In a ball launcher, balls roll down a short chute to the throwing wheels. One side of the chute and its floor belong to a bracket; this part is the other side. Coordinates: x (forward is negative) and z, in mm from the machine's axis and the table.

- The chute is 45 mm wide. Its floor runs from (-27.5, 218.4) through (-49, 204.5) to (-63, 202.3).
- Balls are 40 mm, 2.7 g, and must not escape sideways.
- The bracket offers bosses for 2.2 mm screws at (-52, 201.3) and (-42.5, 205.1), flush with the chute's side.
- The head, about 0.4 kg, tilts by 20° about a fixed peg at (-28, 217.2). The peg is 5 mm thick and reaches to the chute's side; this part carries half the hinge.
- Next to it, from x -35.5 to the rear, a housing leaves 2.7 mm of thickness.
- It is the last part to go on the head, from outside.
- 4,000 a year.

A flat plate does all of this. It is 2.5 mm thick, which leaves 0.2 mm beside the housing, and about 45 x 54 mm in outline.

The hinge decides the material. The peg bears directly in a 5.2 mm hole, and the part has to stay stiff at 2.5 mm, so it is glass-filled PA6. The load is only a few newtons, so no metal bush is needed. With no undercuts, the mould is the simplest kind, parted at the inner face, and the edges taper by 5° for release.

Along the rear of the chute the plate rises to z 251, well above the middle of a ball on the floor. Toward the wheels it steps down to a low edge. Below, it follows the floor and covers the two screw bosses. Two 2.4 mm holes take the screws, which go in from outside; their heads stay in front of the housing.

The part in OpenSCAD (millimetres):

```openscad
// Chute cheek, drawn lying flat: x is the x above, y is the height called z above. The inner face is at z = 0, and z points away from the chute.

$fn = 96;
eps = 0.01;

WALL = 2.5;
SMALL_CLEAR = 2.4;
PIVOT = [-28, 217.2];
PIVOT_D = 5;
CHEEK_SCREWS = [[-52, 201.3], [-42.5, 205.1]];

// The lower edge, and the part that lies in the housing; the bracket's side of the chute has the same.
cheek_rear = [
    [-53, 197.3],
    [-41, 201.4],
    [PIVOT[0] - 2, PIVOT[1] - 4.8],
    [PIVOT[0] + 4.2, PIVOT[1] - 3.6],
    [PIVOT[0] + 4.2, 233]
];

outline = concat(
    [[-69, 203]],
    cheek_rear,
    [[-26, 251], [-33, 251], [-52, 243], [-56.5, 215], [-69, 210.5]]
);

function unit(v) = v / norm(v);

// The arc at corner p, between its neighbours a and b, of a counterclockwise outline.
// The inset moves the outline inwards and keeps the arc's centre.
function corner(a, p, b, r, inset) =
    let (
        u = unit(p - a),
        v = unit(b - p),
        nu = [-u[1], u[0]],
        nv = [-v[1], v[0]],
        turn = atan2(cross(u, v), u * v),
        side = sign(turn),
        centre = p + side * r * (nu + nv) / (1 + nu * nv),
        start = atan2(nu[1], nu[0]),
        steps = max(2, ceil($fn * abs(turn) / 360))
    )
    [for (i = [0 : steps])
        let (t = start + turn * i / steps)
        centre + (inset - side * r) * [cos(t), sin(t)]];

function shape(points, r, inset = 0) =
    let (n = len(points))
    [for (i = [0 : n - 1])
        each corner(points[(i + n - 1) % n], points[i], points[(i + 1) % n], r, inset)];

// An outline with corners of radius r, extruded to height h. It narrows by taper on the way.
module prism(points, r, h, taper) {
    low = shape(points, r);
    high = shape(points, r, h * tan(taper));
    n = len(low);
    polyhedron(
        points = concat(
            [for (q = low) [q[0], q[1], 0]],
            [for (q = high) [q[0], q[1], h]]
        ),
        faces = concat(
            [[for (i = [0 : n - 1]) i]],
            [[for (i = [n - 1 : -1 : 0]) n + i]],
            [for (i = [0 : n - 1]) [i, n + i, n + (i + 1) % n]],
            [for (i = [0 : n - 1]) [i, n + (i + 1) % n, (i + 1) % n]]
        )
    );
}

module holes(d, points) {
    for (q = points)
        translate([q[0], q[1], -eps])
            cylinder(d = d, h = WALL + 2 * eps);
}

difference() {
    prism(outline, 1, WALL, 5);
    holes(SMALL_CLEAR, CHEEK_SCREWS);
    holes(PIVOT_D + 0.2, [PIVOT]);
}
```
